- Body of a box vacuum chamber, open at both ends; 100 a year.
- Datum: middle of the mouth; x back, y across, z up; mm.
- Trays of 360 x 540 x 560 deep pass in.
- Door: its seal runs on the mouth along 416 x 616; its stop strips, 4.5 wide, along 429 x 629.
- Front plate: 15 thick, opening 436 x 636, front face at x = 2. M6 screws at y ±56 and ±156, z ±332 reach 11.5 past its back.
- Rear wall: meets the tube at x = 630, with a spigot 403.76 x 603.76 x 5, corners R12. M6 screws at the same eight places, and at y ±218, z 0 and ±240, reach 11.5 in. Its seal also runs along 416 x 616.
- Full vacuum inside, 1,013 mbar outside; sides may bow 1 mm at the mouth.
- At most 105 kg; argon, oxygen plasma, 80 °C.

The tube must stay tight and stiff along 630 mm, so I want no long joint: a closed extrusion in 6063-T6, sawn and then milled at both ends.

Stiffness sets the walls. With 25 mm sides and 24 mm top and bottom, the corners see about 27 MPa and the sides bow 0.8 mm at the mouth. The piece weighs 91 kg.

At the front a step 17 mm long leaves a land 17 mm wide, which carries both the seal and the strips. It clears the plate's opening by 1 mm. Outside the land only 7 mm of the top wall's thickness is left, too little for M6, so four ribs above and four below, 18 x 17 mm, take the threads. They add 4 kg of metal, but no work in an extrusion.

At the rear a milled rebate, 404 x 604 x 6 mm, trues the extruded bore for the spigot, with 0.12 mm of play a side. All threads are blind, 14 mm deep, and lie outside the seals.

The model, in CadQuery:

```python
"""Tube. Here z points back from the middle of the mouth, x across and y up: the brief's x, y and z."""

import cadquery as cq

BORE_W, BORE_H, BORE_R, DEPTH = 400, 600, 3, 630
TUBE_W, TUBE_H, TUBE_R = 450, 648, 2
RIB_W, OVER_RIBS, RIB_Y = 18, 682, (-156, -56, 56, 156)
LAND, LAND_R = 17, 10  # seal land round the mouth, which passes through the front plate
REBATE, REBATE_DEPTH = (BORE_W + 4, BORE_H + 4, 12), 6  # trues the bore's rear end for the spigot
FRONT_W = 483
HEIGHT = 730
PLATE_T = 15
GAP = 2
STEP = GAP + PLATE_T
ROW_Z, COLUMN_Y, COLUMN_PITCH = 332, 218, 240
RIB_SCREWS = [(y, s * ROW_Z) for s in (1, -1) for y in RIB_Y]
REAR_SCREWS = RIB_SCREWS + [(s * COLUMN_Y, k * COLUMN_PITCH) for s in (1, -1) for k in (-1, 0, 1)]
CORE = {4: 3.3, 5: 4.2, 6: 5, 8: 6.8}
BLIND = {4: (9.5, 12), 5: (10.5, 15), 6: (14, 17), 8: (14.5, 16.5)}  # depth of thread and of drill


def rounded_block(width, height, radius, depth, z=0):
    return (
        cq.Workplane("XY", origin=(0, 0, z))
        .rect(width, height)
        .extrude(depth)
        .edges("|Z")
        .fillet(radius)
    )


def blind_thread(d, points, z, direction):
    """Threaded holes from height z, going up (direction 1) or down (-1)."""
    plane = cq.Workplane("XY", origin=(0, 0, z)).pushPoints(points)
    thread = plane.circle(d / 2).extrude(direction * BLIND[d][0])
    drill = plane.circle(CORE[d] / 2).extrude(direction * BLIND[d][1])
    return thread.union(drill)


ribs = cq.Workplane("XY").pushPoints([(y, 0) for y in RIB_Y]).rect(RIB_W, OVER_RIBS).extrude(DEPTH)
tube = (
    cq.Workplane("XY")
    .rect(TUBE_W, TUBE_H)
    .extrude(DEPTH)
    .union(ribs)
    .edges("|Z")
    .fillet(TUBE_R)
    .cut(rounded_block(BORE_W, BORE_H, BORE_R, DEPTH))
)

# step for the front plate
step = (
    cq.Workplane("XY")
    .rect(FRONT_W, HEIGHT)
    .extrude(STEP)
    .cut(rounded_block(BORE_W + 2 * LAND, BORE_H + 2 * LAND, LAND_R, STEP))
)

result = (
    tube.cut(step)
    .cut(rounded_block(*REBATE, REBATE_DEPTH, z=DEPTH - REBATE_DEPTH))
    .cut(blind_thread(6, RIB_SCREWS, STEP, 1))
    .cut(blind_thread(6, REAR_SCREWS, DEPTH, -1))
)
```
